A steering servo for model cars has a case in layers. This is the middle one, round the motor. Datum: centre of its lower end, z up.

- Outside 20 x 40 mm at most, to pass through a chassis.
- Motor: 17 mm across, axis at y = -9.1, from z = 0.4 to 21.9. It gives off 2.5 W steadily, which this piece must carry away.
- Lower neighbour: flat top, 17.8 x 37.8 mm, at z = 0.3, ringed by a 0.6 mm sealing cord lying on a rim at z = -0.15.
- Upper neighbours: a plate 17.1 x 37.1 mm, its corners notched 2.15 mm each way round the screws, rests at z = 21.9. A second cord lies at that height round a spigot 17.8 x 37.8 mm, which this piece provides.
- Four 2 mm screws pass through at x = ±7.5, y = ±17.5.
- Both neighbours reach in with locating tabs: outer faces at x = ±8.4 (y = 13.7) and y = -18.4 (x = ±4.4).
- A sensor 16.6 mm wide hangs in at y = 10, with wires round it.
- Wet, muddy use; 20,000 a year.

Heat decides the material: aluminium spreads the motor's 2.5 W over the whole outside. Motor, sensor bay and screws all run straight through, so the piece is a length of 6063-T6 extrusion, sawn to 22.3 mm.

The motor pocket is extruded at 16.6 mm and bored to 17.1. That leaves 0.05 mm a side for heat-sink paste and a wall of 1.45 mm at the sides. The bay's outer walls are 1.5 mm.

The two screw channels at the sensor end open into the bay through 1.4 mm slits, and those behind the motor join its pocket. The die thus needs no separate core for any of them.

Only the ends are milled. The lower one gets a rebate 0.3 mm deep, whose floor lands on the neighbour while its lip encloses the cord. The upper one gets a step outside for the second cord and a seat inside for the plate, both 0.4 mm deep, with the spigot left between them.

The model, in build123d:

```python
"""Middle case."""

from build123d import *

WIDTH, LENGTH, CORNER_R = 20, 40, 1.2
MIDDLE_H = 22.3
INSIDE_R = 0.4  # least corner radius of an inset outline
LEAD_IN = 0.3
SCREW_INSET = 2.5  # case screws from the sides and ends
GLAND_H = 0.45
SEAM_GAP = 0.15
REBATE_INSET, SPIGOT_INSET, CORNER_INSET = 0.35, 1.1, 2.1  # outer and inner wall of the gland, centres of its corners
MIDDLE_WALL, MOTOR_WALL, CHANNEL_D, CHANNEL_SLIT, LAND_R, DIE_R = 1.5, 1.5, 2.3, 1.4, 2.2, 0.4
SEAT_INSET, SEAT_R, SEAT_H = 1.4, 2, 0.4  # the plate's seat inside the spigot
POCKET_RAW_D, POCKET_D = 16.6, 17.1  # motor pocket as extruded and as bored
OUTPUT_Y = 10
STAGES = [(0.3, 10, 44), (0.3, 13, 47), (0.4, 10, 35), (0.5, 11, 33)]  # module, pinion, wheel, from the motor on
MOTOR_D = 17
CENTRES = [module * (pinion + wheel) / 2 for module, pinion, wheel in STAGES]
CENTRE_Y = OUTPUT_Y - CENTRES[3]
MOTOR_Y = CENTRE_Y - CENTRES[0]
SCREW_X, SCREW_Y = WIDTH / 2 - SCREW_INSET, LENGTH / 2 - SCREW_INSET
REBATE_H = GLAND_H - SEAM_GAP
UP = (Align.CENTER, Align.CENTER, Align.MIN)


def level(z):
    return Plane.XY.offset(z)


def case_outline(inset):
    """The case's plan drawn in by inset."""
    with BuildSketch() as plan:
        RectangleRounded(WIDTH - 2 * inset, LENGTH - 2 * inset, max(CORNER_INSET - inset, INSIDE_R))
    return plan.sketch


def corner_blocks(radius):
    """The four corners of the plan, reaching that far inside the case screws."""
    with BuildSketch() as blocks:
        with GridLocations(WIDTH, LENGTH, 2, 2):
            RectangleRounded(2 * (SCREW_INSET + radius), 2 * (SCREW_INSET + radius), radius)
    return blocks.sketch


def middle_section():
    """The extruded section: motor pocket, electronics bay and four open screw channels."""
    with BuildSketch() as bay:
        with Locations((0, MOTOR_Y + MOTOR_D / 4)):
            Rectangle(WIDTH - 2 * MIDDLE_WALL, LENGTH / 2 - MIDDLE_WALL - MOTOR_Y - MOTOR_D / 4, align=(Align.CENTER, Align.MIN))
        add(corner_blocks(LAND_R), mode=Mode.SUBTRACT)
        with Locations((0, MOTOR_Y)):
            Circle(MOTOR_D / 2 + MOTOR_WALL, mode=Mode.SUBTRACT)
        fillet(bay.vertices().group_by(Axis.Y)[0], 2 * DIE_R)
        fillet(bay.vertices().filter_by(lambda v: v.Y > 0 and max(abs(v.X) - SCREW_X, v.Y - SCREW_Y) > DIE_R), DIE_R)
        for side in (-1, 1):
            with Locations((side * SCREW_X, SCREW_Y)):
                Circle(CHANNEL_D / 2)
                Rectangle(LAND_R + 1, CHANNEL_SLIT, rotation=270 - side * 45, align=(Align.MIN, Align.CENTER))
    with BuildSketch() as pocket:
        with Locations((0, MOTOR_Y)):
            Circle(POCKET_RAW_D / 2)
        with Locations((0, -SCREW_Y)):
            SlotCenterToCenter(2 * SCREW_X, CHANNEL_D)
        fillet(pocket.vertices().filter_by(lambda v: v.Y < -SCREW_Y + CHANNEL_D and 1 < abs(v.X) < SCREW_X - 1 and v.Y > -SCREW_Y), DIE_R)
    with BuildSketch() as section:
        RectangleRounded(WIDTH, LENGTH, CORNER_R)
        add([bay.sketch, pocket.sketch], mode=Mode.SUBTRACT)
    return section.sketch


with BuildPart() as case:
    extrude(middle_section(), MIDDLE_H)
    extrude(case_outline(REBATE_INSET), REBATE_H, mode=Mode.SUBTRACT)  # rebate for the lower seam ring
    with BuildSketch(level(MIDDLE_H)):  # spigot for the upper one, with the plate's seat inside it
        Rectangle(WIDTH, LENGTH)
        add(case_outline(SPIGOT_INSET), mode=Mode.SUBTRACT)
        RectangleRounded(WIDTH - 2 * SEAT_INSET, LENGTH - 2 * SEAT_INSET, SEAT_R)
    extrude(amount=-SEAT_H, mode=Mode.SUBTRACT)
    with Locations((0, MOTOR_Y)):
        Cylinder(POCKET_D / 2, MIDDLE_H, align=UP, mode=Mode.SUBTRACT)
    with Locations((0, MOTOR_Y, REBATE_H)):
        Cone(POCKET_D / 2 + LEAD_IN, POCKET_D / 2, LEAD_IN, align=UP, mode=Mode.SUBTRACT)

result = case.part
```
